The front of a desk fan's head guides the air and carries lamp, lens and a removable round guard. Sizes in mm from the tilt axis: x right, y up, z forward.

- Rear shell: oval joint at z=9, 180 wide, y=-97.5 to 104, with a lip 1.5 high set in 1.1. Screws 2.6 come from behind at (±52,74) and (±44,-76.5), with 8 of thread past the joint.
- Impeller: radius 74, z=-28 to 9, on the z axis.
- Guard: radius 78.5, z=22 to 29, with a 10.5 bore to turn on. A 25 mm foam ring behind it needs a fixed seat at z=20.
- Guard's knob: M4 stud, reaching back to z=22.5; the knob stops on metal at z=29.5.
- Lens: front 12.8 wide on an arc of radius 90.6, ±16.7° about the top, with a 14.4 flange seating at z=26.
- Lamp board: front face z=21, 2.2 screws at ±24.5° on that arc.
- Lamp's leads: two, 1.4 thick, running down the right side to the tilt pivot. The front grips them on the way, at radius 83.5 and 25° above the x axis, one at z=13.6 and one at z=15.
- Knob pulled with 50 N.
- Visible metallic front; 200,000 a year.

One ABS moulding joins the oval front, the air duct and the guard's post, so the guard is centred on the duct without adjustment. It is sprayed silver from the front, since a metal ring would add a piece.

The duct's radius is 77 mm, 3 mm outside the blades. Six spokes, 4 mm wide and 6 mm deep, carry the hub. The 50 N pull gives each 8.3 N over 64 mm, or 27 MPa as a plain cantilever, about 60% of ABS's strength.

The post is 10.2 mm at its foot and has a 1.2 mm chamfer that leads the guard on. A 4.9 mm hole takes a heat-set M4 insert flush with its end, which gives the knob its metal stop. The guard's seat has a radius of 80 mm.

The lamp window is 13 mm wide, 0.1 mm clear of the lens on each side. Screw bosses and the lip's rebate face rearward along the draw, so no slides are needed.

The model, in FreeCAD:

```python
"""Bezel. The silver front of the head, with the duct, the spider and the grille's post."""

import FreeCAD as App
import Part
from FreeCAD import Vector
from math import cos, pi, radians, sin, tan

WALL = 2
DRAFT = 0.6
PLAY = 0.2
PILOT = 2.1
BOSS = 5.2
OVAL_A, OVAL_TOP, OVAL_BOTTOM, OVAL_FULLNESS = 90, 104, -97.5, 2.15
OVAL_B, OVAL_RISE = (OVAL_TOP - OVAL_BOTTOM) / 2, (OVAL_TOP + OVAL_BOTTOM) / 2
FACE, CORNER, SEAM = 28, 23.5, 9
BEVEL, SCOOP, SCOOP_HALF = 4, 8.5, 34
LIP_H = 1.5
MOUTH_R, SEAT_R, DUCT_R, DUCT_END = 82.5, 80, 77, -4
SPOKES, SPOKE_W, SPIDER_FRONT, SPIDER_BACK, SPIDER_R = 6, 4, 20, 13, 13
POST_D = 10.2
POST_TOP = 29.5
INSERT_D = 5
INSERT_L = 6
STUD_D = 4
HEAD_SCREWS = [(s * x, y) for s in (1, -1) for x, y in ((52, 74), (44, -76.5))]
LAMP_R, LAMP_HALF, WINDOW_W, WINDOW_RIM = 90.6, 16.7, 13, 0.6
LAMP_Z = 21
LAMP_SCREW_AT = 24.5
LAMP_SCREWS = [(s * LAMP_R * sin(radians(LAMP_SCREW_AT)), LAMP_R * cos(radians(LAMP_SCREW_AT))) for s in (1, -1)]
POST_LEAD = 1.2
LEAD_D = 1.4
LEAD_GRIP = 0.3
LAMP_FORK_AT, LAMP_FORK_R, LAMP_FORK_Z = 25, 83.5, 11.5
SLOPE = tan(radians(DRAFT))


def peg(at, d, tip, root, slope=SLOPE):
    """A boss or core pin along z: d across at its tip, widening by the draft toward its root."""
    way = 1 if root > tip else -1
    length = abs(root - tip)
    return Part.makeCone(d / 2, d / 2 + slope * length, length, Vector(*at, tip), Vector(0, 0, way))


def pilot(at, mouth, floor):
    """The drafted hole that a tapping screw cuts its thread in."""
    return peg(at, PILOT + 0.05, mouth, floor, -SLOPE)


def pin(at, d, z0, z1):
    return Part.makeCylinder(d / 2, z1 - z0, Vector(*at, z0))


def rectangle(x0, x1, y0, y1, z):
    return Part.makePolygon([Vector(x, y, z) for x, y in ((x0, y0), (x1, y0), (x1, y1), (x0, y1), (x0, y0))])


def web(x0, x1, y0, y1, tip, root, slope=SLOPE):
    """A rib along z: the given rectangle at its tip, widening by the draft toward its root."""
    grow = slope * abs(root - tip)
    return ruled(
        rectangle(x0, x1, y0, y1, tip),
        rectangle(x0 - grow, x1 + grow, y0 - grow, y1 + grow, root),
    )


def fork(x0, x, x1, y, tip, floor, root, lead):
    """A rib from x0 to x1, with a slot at x that pinches leads of that width, and a lead-in."""
    slot = (x - (lead - LEAD_GRIP) / 2, x + (lead - LEAD_GRIP) / 2, y - 2, y + 2)
    return (
        web(x0, x1, y - 0.5, y + 0.5, tip, root)
        .cut(web(*slot, floor, tip - 1))
        .cut(web(*slot, tip + 1, tip - 1, 0.5))
    )


def turned(*profile):
    """A solid of revolution from (radius, z) corners."""
    corners = [Vector(r, 0, z) for r, z in profile]
    face = Part.Face(Part.makePolygon(corners + corners[:1]))
    return face.revolve(Vector(0, 0, 0), Vector(0, 0, 1), 360)


def polar(r, angle):
    return r * cos(radians(angle)), r * sin(radians(angle))


def superellipse(a, b, n, angle):
    c, s = polar(1, angle)
    r = (abs(c) ** n + abs(s) ** n) ** (-1 / n)
    return a * r * c, b * r * s


def oval(z, inset, scoop=0):
    """The head's outline at z. The scoop lifts its lower edge."""
    points = []
    for angle in [k * 7.5 - 90 for k in range(48)]:
        x, y = superellipse(OVAL_A - inset, OVAL_B - inset, OVAL_FULLNESS, angle)
        lift = scoop * cos(pi / 2 * x / SCOOP_HALF) ** 2 if y < 0 and abs(x) < SCOOP_HALF else 0
        points.append(Vector(x, y + OVAL_RISE + lift, z))
    curve = Part.BSplineCurve()
    curve.interpolate(Points=points, PeriodicFlag=True, Parameters=[float(k) for k in range(49)])
    return Part.Wire([curve.toShape()])


def ruled(*outlines):
    return Part.makeLoft(list(outlines), True, True)


def lamp_outline(z, width, half=LAMP_HALF):
    """An arc-shaped slot with round ends, around the z axis."""
    r0, r1 = LAMP_R - width / 2, LAMP_R + width / 2
    x, y = polar(LAMP_R, 90 - half)
    dx, dy = polar(width / 2, -half)
    arcs = (
        (polar(r0, 90 + half), (0, r0), polar(r0, 90 - half)),
        (polar(r0, 90 - half), (x + dx, y + dy), polar(r1, 90 - half)),
        (polar(r1, 90 - half), (0, r1), polar(r1, 90 + half)),
        (polar(r1, 90 + half), (-x - dx, y + dy), polar(r0, 90 + half)),
    )
    return Part.Wire([Part.Arc(*[Vector(*p, z) for p in arc]).toShape() for arc in arcs])


inner = FACE - WALL

# relieves the lamp's leads
grip = fork(
    DUCT_R + 1, LAMP_FORK_R, LAMP_FORK_R + 3.5, 0, LAMP_FORK_Z, LAMP_FORK_Z + 3 * LEAD_D, inner + 0.5, LEAD_D
).rotated(Vector(0, 0, 0), Vector(0, 0, 1), LAMP_FORK_AT)

bezel = (
    ruled(oval(SEAM, 0.1), oval(CORNER, 0.35), oval(FACE, BEVEL, SCOOP))
    .cut(ruled(oval(SEAM - 1, 2.05), oval(CORNER - 1, 2.35), oval(inner, BEVEL + 0.6, SCOOP)))
    .cut(ruled(oval(SEAM - 1, 1), oval(SEAM + LIP_H + PLAY, 1.05)))  # rebate for the rear shell's lip
    .fuse(grip)
)

# Duct, and the seat that the grille turns in
bezel = bezel.fuse(
    turned((0, DUCT_END), (DUCT_R + 1.75, DUCT_END), (DUCT_R + WALL, SPIDER_FRONT - WALL), (SEAT_R + 1.9, SPIDER_FRONT - WALL),
           (SEAT_R + WALL, inner - 1), (MOUTH_R + 0.5, inner), (MOUTH_R + 0.5, inner + 1), (0, inner + 1))
).cut(
    turned((0, DUCT_END), (DUCT_R + 0.25, DUCT_END), (DUCT_R, SPIDER_BACK), (DUCT_R + 0.1, SPIDER_FRONT), (SEAT_R - 0.1, SPIDER_FRONT),
           (SEAT_R, FACE - (MOUTH_R - SEAT_R)), (MOUTH_R, FACE), (0, FACE))
)

# Spider and post
spoke = web(
    SPIDER_R / 2, DUCT_R + 1, -SPOKE_W / 2, SPOKE_W / 2, SPIDER_BACK, SPIDER_FRONT - 1, -tan(radians(5))
)
for k in range(SPOKES):
    bezel = bezel.fuse(spoke.rotated(Vector(0, 0, 0), Vector(0, 0, 1), 90 + k * 360 / SPOKES))
post = peg((0, 0), POST_D, SPIDER_FRONT, POST_TOP, -SLOPE)
post = post.makeChamfer(POST_LEAD, [e for e in post.Edges if e.BoundBox.ZMin > POST_TOP - 0.1])
bezel = (
    bezel.fuse(peg((0, 0), 2 * SPIDER_R, SPIDER_FRONT, SPIDER_BACK))
    .fuse(post)
    .cut(peg((0, 0), 2 * (SPIDER_R - 3), SPIDER_FRONT - 3, SPIDER_BACK))
    .cut(pin((0, 0), INSERT_D - 0.1, POST_TOP - INSERT_L - 1, POST_TOP))
    .cut(pin((0, 0), STUD_D + 0.4, SPIDER_BACK, POST_TOP))
)

# Lamp window and screw bosses
bezel = bezel.cut(Part.Face(lamp_outline(inner, WINDOW_W)).extrude(Vector(0, 0, WALL))).removeSplitter()
rim = App.BoundBox(-40, 70, FACE - 0.1, 40, 98, FACE + 0.1)
bezel = bezel.makeChamfer(WINDOW_RIM, [e for e in bezel.Edges if rim.isInside(e.CenterOfMass)])
for at in HEAD_SCREWS:
    bezel = bezel.fuse(peg(at, BOSS, SEAM, inner + 0.5)).cut(pilot(at, SEAM, inner + 0.6))
for at in LAMP_SCREWS:
    bezel = bezel.fuse(peg(at, 4.4, LAMP_Z, inner + 0.5)).cut(pin(at, 1.75, LAMP_Z, inner + 0.5))

result = bezel.removeSplitter()
Part.show(result)
```
